- Protects a motor's encoder from coolant and carries its signal socket and a 70 × 40 rating plate.
- Datum: the rear housing's end face, z backward, y up.
- Housing: octagon 173.3 across flats. A ring 128 outside stands 7 high. Its O-ring, 3 mm cord on a 123.4 floor, is centred at z 3.4.
- Four M4 × 12 screws with 9 mm washers, at radius 86 from 67.5°.
- Encoder: flange 84 across; boards and plugs reach z 36.
- Socket: faces up at z 26. Flange 24 square on a gasket, four M2.5 at 16 pitch; body 12 across, reaching 9 inward.
- Nothing may lie beyond z 70.
- It must come off for service although the seal sticks.
- IP65, oil, about 100 °C; flame-retardant.
- 10,000 a year.

The shape is a dome with a side opening, which moulding gives in one piece. PBT-GF30 V0 resists oil and flame at this temperature. Walls are mostly 2.5 mm.

A skirt of about 128.4 bore slides over the housing's ring. The gap to the O-ring's floor is 2.5, so the 3 mm cord is squeezed by about 17%. The screws stand outside this seal, in cups with 3 mm floors, so their holes need no sealing.

The dome is 44 high and leaves more than 5 mm above the plugs. Its flat back takes the rating plate.

The socket needs a flat face, so a turret 29 wide rises to y 66.8. Four blind holes, 3.5 across, take heat-set M2.5 inserts. Two pads behind them keep the holes closed. One slide in the mould forms this face.

Two notches in the rim, about 8 wide and 2 high, let a screwdriver break the seal's grip.

The part in CadQuery (millimetres):

```python
"""Rear cover."""

import math
import cadquery as cq

FLANGE = 174
BODY_CORNER_R = 3
REAR_L = 44
COVER_L = 44
CORNER_R = 86  # the cover screws stand in the corners of the octagon
TIE_ANGLE, DOWEL_ANGLE = 22.5, 67.5
PARTING_Z = 25
REAR_DRAFT = 1.1
RING_OD = 128
RIM_H, RIM_DRAFT, RIM_EDGE_R, COVER_WALL = 10, 2, 2, 2.5
COVER_FILLET, COVER_RIB_FILLET = COVER_WALL / 2, 0.6  # inside corners: between walls, and at the ribs' roots
DOME_D, DOME_TOP_D, DOME_EDGE_R, SKIRT_ID = 133.4, 124, 5, RING_OD + 0.4
CUP_ID, CUP_OD, CUP_FLOOR, M4_HOLE = 9.6, 13.1, 3, 4.5
PRY_W, PRY_H, PRY_DEPTH, PRY_ANGLE = 8, 2, 6, 45  # two notches for a screwdriver
TURRET_W, TURRET_Y, TURRET_T, TURRET_END = 29, 66.8, 4.2, 41
SOCKET_Z = 26
SOCKET_PITCH = 16
SOCKET_HOLE = 12.5
INSERT_D = 3.5
INSERT_DEPTH = 4.5
INSERT_WALL = 5.9


def slope(length, angle):
    return length * math.tan(math.radians(angle))


def section(*points):
    """A half section turned about the axis, from (radius, z) corners; a third number rounds its corner."""
    corners = [point[:2] for point in points]
    sketch = cq.Sketch().polygon(corners + corners[:1])
    for r, z, *rounding in points:
        if rounding:
            corner = cq.selectors.NearestToPointSelector((r, z, 0))
            sketch = sketch.vertices(corner).fillet(*rounding).reset()
    return cq.Workplane("XZ").placeSketch(sketch).revolve(360, (0, 0, 0), (0, 1, 0))


def octagon(flats):
    """The corners of an octagon, from its width across the flats."""
    r = flats / 2 / math.cos(math.radians(TIE_ANGLE))
    angles = [math.radians(TIE_ANGLE + 45 * i) for i in range(8)]
    points = [(r * math.cos(a), r * math.sin(a)) for a in angles]
    return points + points[:1]


def facing_down(z, y=0):
    """A workplane at height z whose normal is -z."""
    return cq.Workplane(cq.Plane(origin=(0, y, z), xDir=(1, 0, 0), normal=(0, 0, -1)))


def drafted_pin(d, length, draft, tip=0):
    """A boss or core pin that narrows from d at z = 0 along +z, with a radius at its tip."""
    pin = cq.Workplane(obj=cq.Solid.makeCone(d / 2, d / 2 - slope(length, draft), length))
    if tip:
        pin = pin.faces(">Z").edges().fillet(tip)
    return pin.val()


def cover_room():
    """The room under the dome."""
    skirt, top = SKIRT_ID / 2, COVER_L - COVER_WALL
    room = section(
        (0, 0),
        (skirt + 0.7, 0),
        (skirt + 0.05, 1.2),
        (skirt - 0.05, RIM_H),
        (DOME_TOP_D / 2 - COVER_WALL + 0.3, top, DOME_EDGE_R - COVER_WALL),
        (0, top),
    )
    turret = (
        cq.Workplane("XY", origin=(0, TURRET_Y - TURRET_T + 0.2 - 10, RIM_H))
        .placeSketch(cq.Sketch().rect(TURRET_W - 2 * COVER_WALL, 20).vertices().fillet(1.5))
        .extrude(TURRET_END - COVER_WALL - RIM_H, taper=0.6)
    )
    # two pads keep the inserts' holes blind
    pads = (
        facing_down(TURRET_END - COVER_WALL, TURRET_Y - INSERT_WALL / 2)
        .rarray(SOCKET_PITCH + 3, 1, 2, 1)
        .placeSketch(cq.Sketch().rect(9, INSERT_WALL).vertices().fillet(1))
        .extrude(TURRET_END - COVER_WALL - SOCKET_Z + SOCKET_PITCH / 2 + INSERT_D, taper=0.6)
    )
    return room.union(turret).cut(pads)


COVER_FLATS = FLANGE - 2 * slope(REAR_L - PARTING_Z, REAR_DRAFT)


def pry_notches():
    """In the rim's edge, on two opposite facets, each under a rib."""
    return (
        cq.Workplane("XY")
        .polarArray(COVER_FLATS / 2 - PRY_DEPTH / 2 + 0.5, PRY_ANGLE, 360, 2)
        .rect(PRY_DEPTH + 1, PRY_W + 0.4)
        .extrude(PRY_H, taper=5)
    )


def rim_room():
    """The room under the shelf, between the rim, the dome's skirt and a cup for each screw."""
    height, skirt = RIM_H - COVER_WALL, DOME_D / 2 - 0.1
    mouth = (
        cq.Sketch()
        .polygon(octagon(COVER_FLATS - 2 * COVER_WALL))
        .parray(CORNER_R, DOWEL_ANGLE, 360, 4)
        .circle(CUP_OD / 2, mode="s")
        .reset()
        .vertices()
        .fillet(COVER_FILLET + 0.5)
    )
    dome_skirt = cq.Solid.makeCone(skirt, skirt + slope(height, RIM_DRAFT), height)
    return (
        cq.Workplane("XY")
        .placeSketch(mouth)
        .extrude(height, taper=RIM_DRAFT)
        .cut(cq.Workplane(obj=dome_skirt))
        .faces(">Z")
        .edges()
        .fillet(COVER_FILLET)
    )


flats, shelf = COVER_FLATS, RIM_H - COVER_WALL


def at_dome_or_turret_root(edge):
    """Where the dome and the turret stand on the rim, and where the turret meets the dome."""
    c = edge.Center()
    if abs(c.z - RIM_H) < 0.01:
        return math.hypot(c.x, c.y) < DOME_D / 2 + 5
    return (
        edge.geomType() != "LINE"
        and abs(c.x) < TURRET_W / 2 + 0.5
        and TURRET_Y - 10 < c.y < TURRET_Y - 0.01
    )


def at_rib_root(edge):
    """Where a rib's sides meet the shelf and the walls."""
    c = edge.Center()
    off_axis = math.hypot(c.x, c.y) * math.sin(math.remainder(math.atan2(c.y, c.x), math.pi / 4))
    return 2 < c.z < shelf + 0.1 and abs(off_axis) < 1


part = (
    cq.Workplane("XY")
    .placeSketch(cq.Sketch().polygon(octagon(flats)).vertices().fillet(BODY_CORNER_R))
    .extrude(RIM_H, taper=RIM_DRAFT)
    .faces(">Z")
    .edges()
    .fillet(RIM_EDGE_R)
)
part = part.union(
    section((0, RIM_H), (DOME_D / 2, RIM_H), (DOME_TOP_D / 2, COVER_L, DOME_EDGE_R), (0, COVER_L))
)

# flat turret for the signal socket
face = (
    cq.Sketch()
    .polygon(
        [
            (-TURRET_W / 2 - 0.5, shelf + 1),
            (TURRET_W / 2 + 0.5, shelf + 1),
            (TURRET_W / 2, TURRET_END),
            (-TURRET_W / 2, TURRET_END),
            (-TURRET_W / 2 - 0.5, shelf + 1),
        ]
    )
    .vertices(">Y")
    .fillet(3)
)
part = part.union(cq.Workplane("XZ", origin=(0, TURRET_Y, 0)).placeSketch(face).extrude(15))
part = part.edges().filter(at_dome_or_turret_root).fillet(COVER_FILLET)
part = part.cut(rim_room())

# ribs under the shelf
ribs = (
    facing_down(shelf + 0.5)
    .polarArray((flats + DOME_D) / 4 - 1.2, 0, 360, 8)
    .rect((flats - DOME_D) / 2 - 0.5, 1.6)
    .extrude(shelf - 0.5, taper=1)
)
part = part.union(ribs)
part = part.edges().filter(at_rib_root).fillet(COVER_RIB_FILLET)
part = part.cut(cover_room()).cut(pry_notches())

# cups and holes for the cover screws
cup = drafted_pin(CUP_ID + 0.2, RIM_H - CUP_FLOOR, 1, tip=0.25)
cups = (
    facing_down(RIM_H)
    .polarArray(CORNER_R, -DOWEL_ANGLE, 360, 4)
    .eachpoint(lambda loc: cup.moved(loc), True)
)
screw_holes = (
    cq.Workplane("XY")
    .polarArray(CORNER_R, DOWEL_ANGLE, 360, 4)
    .circle(M4_HOLE / 2)
    .extrude(RIM_H)
)
part = part.cut(cups).cut(screw_holes)

# socket hole and its inserts
socket = cq.Workplane("XZ", origin=(0, TURRET_Y, SOCKET_Z))
socket_pin = drafted_pin(SOCKET_HOLE + 0.2, TURRET_T + 2, 1)
inserts = (
    socket.rarray(SOCKET_PITCH, SOCKET_PITCH, 2, 2)
    .circle(INSERT_D / 2)
    .extrude(INSERT_DEPTH)
)
part = part.cut(cq.Workplane(obj=socket_pin.moved(socket.plane.location))).cut(inserts)

result = part
```
